- Core of an outdoor keypad padlock, 50,000 a year. Datum: midway between the shackle legs; y to the back, z up from the lock's foot.
- Legs 9.5 mm across at x ±16; the left ends at z 82, the right lands at z 44.5, and lifts 32 before it turns. A 3 mm pin in the right leg, at z 48.5 when shut, reaches 6.7 from the leg's axis. Rain runs down them and must get out.
- Rollers 9 x 14 at x ±9, z 90 move 2.3 inwards, with a sliding wedge between. At full pull each presses up with 2.2 kN, and a cam that pivots at x -8 presses down with 2.4 kN at x 0, z 68.9.
- Motor unit fixed at x -8.3, y -7.2, z 52.
- Switch under the right leg, on two pegs 6.5 apart about x 17.5, z 38.9. Its leads and the motor's reach the board through a 6.2 mm grommet at x -7, z 40.2.
- Steel guard, 0.91 thick, over the lower part of the board's front, riveted to the body at x ±18.5, z 29.5 and 55.
- Four screws from behind hold the keypad's bezel, at x ±13.5, z 18.5 and x ±17.5, z 91.5. Two M2.5 screws from below hold the battery door, at x ±23, y -3.1.
- Cell 17 x 34.5 lies across at y -3.1, z 15.8, changed from below without access to motor or latch; its leads go to the board.
- Board 43.6 x 60, back face y -19, centre z 55; keypad seals at y -21.7.
- Tamper-proof back plate, y 7.2 to 10.2.
- Room: x ±27, y -26 to 13, z 6.9 to 105.

The body needs three separate rooms: latch and motor at the back, board at the front, cell below. I die-cast it in zinc, since milling these pockets 50,000 times a year makes no sense. Every pocket opens to the front or back with 1° of draft or more, and slides form the leg holes and the cell's window.

A 2 mm wall parts latch and board, and a 2 mm deck covers the cell. The cell's leads pass through a duct of 4.4 x 3.5 mm that turns a corner, so only a thin wire could follow them.

The rollers' pocket leaves about 0.25 mm above and below each roller. Ribs on the front brace the roof that takes the 2.2 kN, and the cam's load goes straight into a cast seat.

Two 2.5 mm drains empty the left leg's well and the foot of the latch room. Four cast studs, 4.5 mm across, are spun over the back plate, so it offers no screws to undo.

The model, in CadQuery:

```python
"""Body."""

from math import radians, tan
import cadquery as cq

DRAFT = 1
SIDES = (-1, 1)
DRAIN_D = 2.5
PAD_Z = 55
SEAT_Y = -21.7
BOARD_Y = -19
BOSS_Y = -18
MAT_W = 49.8
SEAT_H = 66.4
BOSS_D = 5
SOCKET_D = 8.6
BOARD_W, BOARD_H, BOARD_T = 43.6, 60, 1.6
GUARD_T, GUARD_TOP = 0.91, 58
GUARD_Y = BOARD_Y - BOARD_T - GUARD_T
POSTS, PEG_D = [(s * 18.5, PAD_Z + k * 25.5) for s in SIDES for k in (-1, 0, 1)], 2.5
GUARD_POSTS, PEG_HEAD = [(x, z) for x, z in POSTS if z < GUARD_TOP], (4, 0.8)
BEZEL_SCREWS = [(s * x, PAD_Z + t * 36.5) for s in SIDES for x, t in ((13.5, -1), (17.5, 1))]
PEN_X = 2
BAR = 9.525
LEG = 16
SHORT_END = 82
LONG_END = 44.5
LIFT = 32
PIN_D = 3
RACE_Z = 82
RACE_H = 3.5
KEYWAY_H = 4
PIN_Z = RACE_Z - PIN_D / 2 - LIFT
BODY_X, NOSE_X, INNER, FOOT, HEAD = 26.9, 25.2, 24.3, 7, 103.5
NOSE_Y, STEP_Y, FLOOR, RIB, RIM, RIM_T = -16.2, -9.2, -7.2, 7.2, 10.2, 1.1
LEG_HOLE, ROOF, BULKHEAD, ROOT = 10, 97.5, 26.2, 0.35
SILL, LINTEL, DECK, WELL_Z = FOOT + 2.6, HEAD - 2.6, BULKHEAD + 2, SHORT_END - 1.2
STUDS, STUD_D, STUD_HEAD = [(s * 7.2, z) for s in SIDES for z in (32.3, 97.8)], 4.5, (6.6, 1.2)
WEEPS = [(-1, 3, WELL_Z + 1, 7), (1, 0, DECK + 1, 3.5)]  # side, y, z and depth of the drains of the legs' wells
GROMMET_X, GROMMET_Z, GROMMET_D, GROMMET_T = -7, 40.2, 6.2, 1.5
DUCT_X, DUCT_Z, DUCT_W, DUCT_H, DUCT_END = 8, 26.25, 4.4, 3.5, -8  # the cell's plug, a JST SHR-02V-S of 5 x 3 x 2.8, passes lengthwise
ROLLER_D = 9
ROLLER_Z = 90
BITE = 2.3
ROLLER_X = LEG - BAR / 2 + BITE - ROLLER_D / 2
BLADE = 1.8
BASE = 6.1
POST = 3
SHELF = 75
CAM_X = -8
CAM_Z = 68.9
TAB_X, TAB_SCREW_Z, TAB_PEG_Z, TAB_T = -8.3, 52, 47, 2
SWITCH_T, SWITCH_Y, SWITCH_HOLES, PLUNGER_X, PLUNGER_FREE = 5.8, 2, 6.5, -1.5, 7.2
PRESSED = 1.6  # the switch closes 0.8 before the shackle is home: beyond the rollers' play, and with the post clear of the cam
SWITCH_X, SWITCH_Z = LEG - PLUNGER_X, LONG_END - PLUNGER_FREE + PRESSED
CELL_D = 17
CELL_L = 34.5
CELL_Y = -3.1
CELL_Z = 15.8
BAY_W = CELL_D + 0.6
HOLDER_T = 1.2
DOOR_SCREW_X = 23


def across(x, y, z, way=-1):
    """A workplane at depth y, with z up, that looks to the front (-1) or to the back (1)."""
    return cq.Workplane(cq.Plane(origin=(x, y, z), xDir=(-way, 0, 0), normal=(0, way, 0)))


def group(parts):
    """The solids of several parts on one stack."""
    return cq.Workplane("XY").newObject([shape for part in parts for shape in part.vals()])


def frustum(plane, w, h, r, length, draft):
    """A rounded rectangle, centred on the workplane, that narrows along its normal."""
    inset = length * tan(radians(draft))
    base = cq.Sketch().rect(w, h)
    end = cq.Sketch().rect(w - 2 * inset, h - 2 * inset)
    if r:
        base = base.vertices().fillet(r)
        end = end.vertices().fillet(r - inset)
    return plane.placeSketch(base, end.moved(cq.Location(cq.Vector(0, 0, length)))).loft()


def block(x0, x1, z0, z1, r, y0, y1, draft=DRAFT, edge=0):
    """A rounded block that has its sizes at y0 and narrows toward y1, where its edge may be rounded."""
    way = 1 if y1 > y0 else -1
    plane = across((x0 + x1) / 2, y0, (z0 + z1) / 2, way)
    solid = frustum(plane, abs(x1 - x0), z1 - z0, r, abs(y1 - y0), draft)
    if edge:
        solid = solid.faces(">Y" if way > 0 else "<Y").edges().fillet(edge)
    return solid


def pad(x, z, w, h, r, y0, y1, draft=DRAFT):
    return block(x - w / 2, x + w / 2, z - h / 2, z + h / 2, r, y0, y1, draft)


def peg(x, z, d, y0, y1, draft=DRAFT):
    way = 1 if y1 > y0 else -1
    length = abs(y1 - y0)
    return (
        across(x, y0, z, way)
        .circle(d / 2)
        .workplane(offset=length)
        .circle(d / 2 - length * tan(radians(draft)))
        .loft()
    )


def pocket(x0, x1, z0, z1, floor=FLOOR, r=1):
    """A pocket of the body, open to the back, that has its sizes in the plane of the legs."""
    ease = RIM * tan(radians(DRAFT))
    return block(min(x0, x1) - ease, max(x0, x1) + ease, z0 - ease, z1 + ease, r, RIM, floor, edge=ROOT if r else 0)


def leg_channel(x, z0):
    channel = pocket(x - LEG_HOLE / 2, x + LEG_HOLE / 2, z0, ROLLER_Z, -LEG_HOLE / 2, 0)
    return channel.faces("<Y").edges("|Z").fillet(LEG_HOLE / 2 - 0.15)


def slide_cores():
    """The leg holes and the cell's window."""
    holes = [
        cq.Solid.makeCone(LEG_HOLE / 2, LEG_HOLE / 2 + 0.08, HEAD - ROOF + 0.5, cq.Vector(s * LEG, 0, ROOF - 0.5), cq.Vector(0, 0, 1))
        for s in SIDES
    ]
    window = frustum(cq.Workplane("XY", origin=(0, CELL_Y, FOOT)), CELL_L + 1.3, BAY_W + 0.1, 0.8, 3, DRAFT)
    return cq.Workplane("XY").newObject([*holes, window.val()])


def front_cores():
    """The duct for the cell's leads, which turns a corner under a zinc roof, and the holes that core out the roof under the upper studs."""
    return [pad(DUCT_X, DUCT_Z, DUCT_W, DUCT_H, 0.5, NOSE_Y - 0.5, DUCT_END), *[peg(s * 5.5, ROOF + 1, 3.6, STEP_Y, 2, 1.8) for s in SIDES]]


def body_casting():
    lean, slot, guide, seat = tan(radians(DRAFT)), ROLLER_D / 2 + 0.25, BASE + 0.25, SWITCH_Y - SWITCH_T / 2
    half = [(NOSE_X - lean * (STEP_Y - NOSE_Y), NOSE_Y), (NOSE_X, STEP_Y), (BODY_X - lean * (RIM - STEP_Y), STEP_Y), (BODY_X, RIM)]
    plan = (
        cq.Sketch()
        .polygon([*half, *[(-x, y) for x, y in reversed(half)], half[0]])
        .vertices("not >Y")
        .fillet(0.5)
    )
    body = cq.Workplane("XY", origin=(0, 0, FOOT)).placeSketch(plan).extrude(HEAD - FOOT)
    # Front: the board's compartment, whose wall is the keypad's seat
    body = body.union(pad(0, PAD_Z, MAT_W + 0.2, SEAT_H, 3, NOSE_Y + 1, SEAT_Y))
    x, z = BOARD_W / 2 + 0.7, BOARD_H / 2 + 0.7
    body = body.cut(group([
        block(-x, x, PAD_Z - z, PAD_Z + z, 2, SEAT_Y, NOSE_Y, edge=ROOT),
        block(-x, x, DECK + 0.2, PAD_Z + z, 2, SEAT_Y, STEP_Y, edge=ROOT),
        block(-13, 13, PAD_Z + SEAT_H / 2 + 0.3, HEAD - 2.2, 2, NOSE_Y, STEP_Y, 2.2, ROOT),
        block(-x, x, 96, HEAD - 2.2, 2, NOSE_Y, STEP_Y, 2.2, ROOT),
    ]))
    body = body.union(group([pad(s * ROLLER_X, HEAD - 9, 2.8, 16, 0, STEP_Y, NOSE_Y) for s in SIDES]))  # ribs that brace the roof over the rollers
    # Two walls pen in the motor's driver, plug and leads behind the guard
    body = body.union(group([
        block(-x, PEN_X + 1.6, PAD_Z - 0.8, PAD_Z + 0.8, 0, STEP_Y, BOARD_Y + 0.6),
        block(PEN_X, PEN_X + 1.6, PAD_Z - z - 1, PAD_Z, 0, STEP_Y, BOARD_Y + 0.6),
        block(PEN_X + 1, DUCT_X + DUCT_W, DECK - 0.5, DECK + 1.3, 0, STEP_Y, NOSE_Y),
    ]))
    body = body.union(group(
        [pad(1.07 * x, z, 7.4, 4, 1, STEP_Y, BOARD_Y) for x, z in POSTS]
        + [peg(x, z, PEG_D, BOARD_Y, BOARD_Y - 1.4) for x, z in POSTS if z > GUARD_TOP]
    ))
    body = body.union(group(
        [peg(x, z, SOCKET_D + 0.2, NOSE_Y + 1, SEAT_Y) for x, z in BEZEL_SCREWS]
        + [block(TAB_X - 2.8, TAB_X + 2.8, TAB_SCREW_Z - 2.8, PAD_Z + 0.5, 0.9, STEP_Y, -16.8)]
    ))
    # Back: a rebate for the plate, the latch, the drive, and the cell's bay under an unbroken bulkhead
    body = body.cut(group([
        block(RIM_T - BODY_X, BODY_X - RIM_T, FOOT + RIM_T, HEAD - RIM_T, 2, RIM, RIB),
        pocket(-ROLLER_X - slot, ROLLER_X + slot, ROLLER_Z - slot, ROLLER_Z + slot, r=slot),
        pocket(-BLADE - 0.25, BLADE + 0.25, ROLLER_Z, LINTEL),
        pocket(-guide, guide, SHELF, ROLLER_Z),
        pocket(-POST / 2 - 0.35, POST / 2 + 0.35, CAM_Z + 1, SHELF + 2),
        pocket(-INNER, guide, CAM_Z - 0.04, SHELF - 2),
        pocket(-INNER, -guide - 2, CAM_Z, WELL_Z - 2),
        pocket(-INNER, CAM_X + 4.2, CAM_Z - 8, SHELF - 2),
        pocket(guide + 2, INNER, CAM_Z - 8, RACE_Z - RACE_H - KEYWAY_H),
        pocket(guide + 2, INNER, RACE_Z - RACE_H, RACE_Z, r=0.6),
        pocket(-20.6, 20.6, SILL, BULKHEAD, CELL_Y - BAY_W / 2 - HOLDER_T - 0.3),
        *front_cores(),
    ]))
    for s in SIDES:
        body = body.cut(group([
            pocket(s * (LEG - LEG_HOLE / 2 - 0.1), s * INNER, ROLLER_Z - slot, ROOF, -LEG_HOLE / 2),
            pocket(s * 15.3, s * INNER, ROLLER_Z - slot, ROOF),
            pocket(s * 1.25, s * INNER, DECK, CAM_Z - 4),
            pocket(s * 14.5, s * INNER, CELL_Z, BULKHEAD),
            pocket(s * 17, s * INNER, SILL, CELL_Z + 4, CELL_Y + 3.4),
        ]))
    body = body.cut(group([leg_channel(-LEG, WELL_Z), leg_channel(LEG, RACE_Z - RACE_H - KEYWAY_H - 2), slide_cores()]))
    body = body.union(group(
        [block(x - 3.1, x + 3.1, BULKHEAD + 0.3, z + 3.1, 1.5, FLOOR, RIB) for x, z in STUDS if z < PAD_Z]
        + [peg(TAB_X, TAB_PEG_Z, 2.55, FLOOR, FLOOR + TAB_T)]
    ))
    # A gutter drains the motor's room toward the right weep; a notch passes the switch's leads
    body = body.cut(group([pocket(-12, 12, DECK, DECK + 1.4, RIB - 2, 0), pocket(-3, 3, GROMMET_Z - 1, GROMMET_Z + 1, RIB - 3, 0)]))
    # The long leg lands on a ledge, whose two ribs carry the switch; a pad backs the leg while its pin is pressed in
    body = body.union(group([
        block(LEG - LEG_HOLE / 2, INNER + 1, LONG_END - 2.6, LONG_END + lean * (seat - FLOOR), 0, FLOOR, seat),
        pad(LEG, PIN_Z - 1, 3, 7, 0, FLOOR, -LEG_HOLE / 2),
    ]))
    for s in SIDES:
        x = SWITCH_X + s * SWITCH_HOLES / 2
        body = body.union(group([
            block(x - 1.6, x + 1.6, SWITCH_Z - 1.6, LONG_END - 1, 1, FLOOR, seat),
            peg(x, SWITCH_Z, 1.9, seat, seat + 4, 0.6),
        ]))
    body = body.cut(group([
        peg(GROMMET_X, GROMMET_Z, GROMMET_D + 0.07, FLOOR, STEP_Y),
        peg(GROMMET_X, GROMMET_Z, GROMMET_D + 4, STEP_Y, FLOOR - GROMMET_T),
    ]))
    for x, z in BEZEL_SCREWS:  # wells for the screws' heads, sockets for the bezel's bosses
        body = body.cut(group([peg(x, z, 5.2, -4, NOSE_Y), peg(x, z, 2.5, NOSE_Y, BOSS_Y), peg(x, z, BOSS_D + 0.4, SEAT_Y, BOSS_Y)]))
    return body


def studs(spun):
    """The cast studs that rivet the back plate and the guard to the body: spun over, or straight, as they are cast."""
    rivets = []
    for places, d, (head, high), y0, y1 in ((STUDS, STUD_D, STUD_HEAD, RIB, RIM), (GUARD_POSTS, PEG_D, PEG_HEAD, BOARD_Y, GUARD_Y)):
        way = 1 if y1 > y0 else -1
        for x, z in places:
            if spun:
                rivets.append(peg(x, z, d, y0, y1).union(peg(x, z, head, y1, y1 + way * high, 20)))
            else:
                rivets.append(peg(x, z, d, y0, y1 + way * high * (head / d) ** 2 * 0.95))
    return group(rivets)


spun = True

body = body_casting().union(studs(spun))
body = body.cut(peg(TAB_X, TAB_SCREW_Z, 2.5, FLOOR, FLOOR - 7, 0))
body = body.cut(
    cq.Workplane("XY", origin=(0, 0, FOOT))
    .pushPoints([(s * DOOR_SCREW_X, CELL_Y) for s in SIDES])
    .circle(2.5 / 2)
    .extrude(6.5)
)
for s, y, z, depth in WEEPS:
    body = body.cut(cq.Workplane("YZ", origin=(s * BODY_X, y, z)).circle(DRAIN_D / 2).extrude(-s * depth))

result = body
```
